Wheel body for a small indoor robot, pushed onto its shaft by hand. Distances are from the tyre's middle plane.
- Shaft: acetal, 5.4 mm round, 3.6 across flats. The flats run from 16.75 mm inboard to the tip, 8.85 mm inboard.
- Tyre: rubber, 67 mm outside, 25.8 wide. Its beads have a free radius of 25.2 mm and outer faces 21.5 mm apart. It drives by friction and must not creep off.
- Inboard neighbours: two screw heads, out to 25.2 mm from the axis, end 12.45 mm from the middle plane. The gearbox's face is 17.85 mm away.
- Loads: 2.5 N weight, 0.095 N m at motor stall, 40 N when the wheel meets a wall.
- The wheel must stay on in use, yet come off without tools.
- 12,000 a year.

The wheel has to hold on a plain shaft without a screw, so the hub does the gripping. I mould the rim in glass-filled nylon, which is stiff in the spokes and still springs in a thin section.

The socket is 5.46 mm round and only guides. Across the flats, two crowned jaws stand 3.51 mm apart, 0.09 less than the shaft. A pocket behind each leaves it about 0.9 mm thick, so it springs. I estimate 40 N to push the wheel on. So small a grip depends on moulding accuracy, and the core must be tuned on first shots.

The tyre's seat has a radius of 25.8 mm, which stretches the beads by 2.4%. Flanges of 27 mm radius hold them in. Two mould slides form this groove.

The rim is 24.5 mm wide and ends 0.2 mm short of the screw heads. Five hollow spokes with 1.4 mm walls, each with a rib behind, join hub and barrel without thick sections.

The part in CadQuery (millimetres):

```python
"""Rim."""

import math
import cadquery as cq

DRAFT = 0.6
LEAD_IN = 0.3
SHAFT_D = 5.4
SHAFT_AF = 3.6
FLAT_L = 7.9
RIM_W, FLANGE_R, FLANGE_T, RIM_EDGE_R = 24.5, 27, 1.5, 0.5
LIP_R, LIP_STEP, WELL_R, LEDGE_R, LEDGE_Z = 25.4, 0.6, 23.8, 22.4, 7.8
SEAT_R, BARREL_R, BARREL_MOUTH_R = 25.8, 23.9, 24.3
SPOKES, SPOKE_TIP_W, SPOKE_FLARE, SPOKE_BACK_Z, SPOKE_WALL, SPOKE_ROOT_R = 5, 6, 10, 4.5, 1.4, 6
SPOKE_NOSE_R, SPOKE_NOSE_Z, SPOKE_FOOT_R = 21.6, 11, 23.3  # a spoke stands proud of the ledge and ends in a ramp
DISH_D, DISH_FLOOR_D, DISH_DEPTH, CAP_D, CAP_H = 18, 13.5, 4, 9, 0.8
HUB_D, HUB_OUT = 11.25, 4.5
SOCKET_PLAY, JAW_GRIP, JAW_R, JAW_T, POCKET_R = 0.06, 0.09, 25, 0.85, 4.2
RIB_T, RIB_H = 1.2, 6


def polar(radius, angle):
    return radius * math.cos(angle), radius * math.sin(angle)


def arc_middle(crest, end):
    """The middle of the arc that leaves the crest level and falls to the end."""
    dx, dz = end[0] - crest[0], crest[1] - end[1]
    radius, angle = (dx**2 + dz**2) / (2 * dz), math.atan2(dz, dx)
    return crest[0] + radius * math.sin(angle), crest[1] - radius * (1 - math.cos(angle))


def around(tool, count, start=0):
    """Copies of a solid, turned about the axle."""
    shape = tool.val()
    return cq.Workplane("XY").polarArray(0, start, 360, count).eachpoint(lambda loc: shape.moved(loc))


def spoke_window():
    """The opening between two spokes, about +x, at the back of the spokes."""
    half = math.pi / SPOKES
    end_r = SPOKE_FOOT_R + 0.1
    x, y = polar(end_r, half - math.asin(SPOKE_TIP_W / 2 / end_r))
    flank = half + math.radians(SPOKE_FLARE)
    apex = x - y / math.tan(flank)
    dx, dy = polar(SPOKE_ROOT_R / math.tan(flank), flank)
    root = apex + SPOKE_ROOT_R / math.sin(flank) - SPOKE_ROOT_R
    return (
        cq.Workplane("XY", origin=(0, 0, SPOKE_BACK_Z))
        .moveTo(x, -y)
        .threePointArc((end_r, 0), (x, y))
        .lineTo(apex + dx, dy)
        .threePointArc((root, 0), (apex + dx, -dy))
        .close()
    )


def spoke_openings():
    """The five windows, less the ledge that runs round inside the lip."""
    ledge = (
        cq.Workplane("XZ")
        .polyline([(LEDGE_R - 0.1, SPOKE_BACK_Z), (FLANGE_R, SPOKE_BACK_Z), (FLANGE_R, LEDGE_Z), (LEDGE_R, LEDGE_Z)])
        .close()
        .revolve(360, (0, 0), (0, 1))
    )
    opening = spoke_window().extrude(RIM_W / 2, taper=-1).cut(ledge)
    return around(opening, SPOKES, 180 / SPOKES)


def spoke_hollow():
    """The room behind the face of the wheel; a wall stays round each window."""
    face, dish_z, hub_r = RIM_W / 2 - SPOKE_WALL, RIM_W / 2 - DISH_DEPTH - SPOKE_WALL, HUB_D / 2 + 0.2
    crest, end = (DISH_D / 2 + SPOKE_WALL * 0.6, face), (SPOKE_NOSE_R - SPOKE_WALL * 0.6, SPOKE_NOSE_Z - SPOKE_WALL)
    hollow = (
        cq.Workplane("XZ")
        .polyline([
            end,
            (SPOKE_FOOT_R - SPOKE_WALL * 0.6, LEDGE_Z - SPOKE_WALL),
            (BARREL_R - 0.1, LEDGE_Z - SPOKE_WALL),
            (BARREL_R, SPOKE_BACK_Z),
            (hub_r, SPOKE_BACK_Z),
            (hub_r + 0.1, dish_z),
            (DISH_FLOOR_D / 2 + SPOKE_WALL * 0.6, dish_z),
            crest,
        ])
        .threePointArc(arc_middle(crest, end), end)
        .close()
        .revolve(360, (0, 0), (0, 1))
    )
    walled_window = spoke_window().offset2D(SPOKE_WALL).extrude(face, taper=-1)
    return hollow.cut(around(walled_window, SPOKES, 180 / SPOKES))


def spoke_rib():
    """Along the middle of a spoke's back, rising toward the barrel."""
    start, end, top = DISH_D / 2 - SPOKE_WALL, SEAT_R - 1, LEDGE_Z - SPOKE_WALL / 2
    side = (
        cq.Workplane("XZ")
        .polyline([
            (0, SPOKE_BACK_Z),
            (end - 2 * RIB_H, SPOKE_BACK_Z),
            (end, SPOKE_BACK_Z - RIB_H),
            (end, top),
            (SPOKE_FOOT_R - SPOKE_WALL / 3, top),
            (SPOKE_NOSE_R - SPOKE_WALL / 3, SPOKE_NOSE_Z - SPOKE_WALL / 3),
            (DISH_D / 2 + SPOKE_WALL, RIM_W / 2 - SPOKE_WALL / 3),
            (start, RIM_W / 2 - DISH_DEPTH - SPOKE_WALL / 2),
            (0, RIM_W / 2 - DISH_DEPTH - SPOKE_WALL / 2),
        ])
        .close()
        .extrude(RIB_T, both=True)
    )
    return (
        cq.Workplane("YX", origin=(0, 0, RIM_W / 2))
        .center(0, (end + HUB_D / 2 - 1) / 2)
        .rect(RIB_T + 0.2, end - HUB_D / 2 + 1)
        .extrude(RIM_W, taper=DRAFT)
        .intersect(side)
    )


def hub_socket(z, grown=0):
    """The section of the socket for the flatted shaft: its round sides guide, and only its crowned flats grip."""
    radius, jaw_r = (SHAFT_D + SOCKET_PLAY) / 2 + grown, JAW_R - grown
    jaw_y = (SHAFT_AF - JAW_GRIP) / 2 + JAW_R
    y = (radius**2 + jaw_y**2 - jaw_r**2) / (2 * jaw_y)
    x = math.sqrt(radius**2 - y**2)
    return (
        cq.Workplane("XY", origin=(0, 0, z))
        .moveTo(x, -y)
        .threePointArc((radius, 0), (x, y))
        .threePointArc((0, jaw_y - jaw_r), (-x, y))
        .threePointArc((-radius, 0), (-x, -y))
        .threePointArc((0, jaw_r - jaw_y), (x, -y))
        .close()
    )


def jaw_pocket():
    return (
        cq.Sketch()
        .circle(POCKET_R)
        .push([(0, SHAFT_AF / 2 + JAW_T + HUB_D / 2)])
        .rect(HUB_D, HUB_D, mode="i")
        .reset()
        .vertices()
        .fillet(0.4)
    )


face, flange = RIM_W / 2, RIM_W / 2 - FLANGE_T
hub_end, dish_z = -face - HUB_OUT, face - DISH_DEPTH
pocket = cq.Workplane("XY", origin=(0, 0, hub_end)).placeSketch(jaw_pocket()).extrude(FLAT_L, taper=DRAFT)

crest, nose, step = (DISH_D / 2 + SPOKE_WALL, face), (SPOKE_NOSE_R, SPOKE_NOSE_Z), face - LIP_STEP
rim = (
    cq.Workplane("XZ")
    .polyline([
        (0, hub_end),
        (0, dish_z + CAP_H),
        (CAP_D / 2 - CAP_H, dish_z + CAP_H),
        (CAP_D / 2, dish_z),
        (DISH_FLOOR_D / 2, dish_z),
        (DISH_D / 2, face),
        crest,
    ])
    .threePointArc(arc_middle(crest, nose), nose)
    .polyline([
        (SPOKE_FOOT_R, LEDGE_Z),
        (WELL_R - 0.1, LEDGE_Z),
        (WELL_R, step),
        (LIP_R - LIP_STEP / 2, step),
        (LIP_R, face),
        (FLANGE_R, face),
        (FLANGE_R, flange),
        (SEAT_R, flange),
        (SEAT_R, -flange),
        (FLANGE_R, -flange),
        (FLANGE_R, -face),
        (BARREL_MOUTH_R + 0.6, -face),
        (BARREL_MOUTH_R, 0.8 - face),
        (BARREL_R, SPOKE_BACK_Z),
        (HUB_D / 2 + 0.2, SPOKE_BACK_Z),
        (HUB_D / 2 - 0.2, hub_end),
    ], includeCurrent=True)
    .close()
    .revolve(360, (0, 0), (0, 1))
    .edges("%CIRCLE")
    .filter(lambda e: e.radius() > FLANGE_R - 0.01 and abs(e.Center().z) > flange + RIM_EDGE_R)
    .fillet(RIM_EDGE_R)
)
rim = rim.cut(spoke_hollow()).cut(spoke_openings())
rim = rim.union(around(spoke_rib(), SPOKES))
rim = rim.faces("<Z").edges().chamfer(LEAD_IN)

# The socket, with a lead-in, cored on toward the face
lead_in = cq.Solid.makeLoft([hub_socket(hub_end, LEAD_IN / 2).val(), hub_socket(hub_end + LEAD_IN).val()], True)
rim = (
    rim.cut(cq.Workplane(obj=lead_in))
    .cut(hub_socket(hub_end).extrude(FLAT_L))
    .cut(hub_socket(hub_end + FLAT_L).extrude(dish_z - SPOKE_WALL - hub_end - FLAT_L, taper=DRAFT))
)

# A pocket behind each crowned flat leaves a thin jaw that springs on the shaft
rim = rim.cut(around(pocket, 2))

result = rim
```
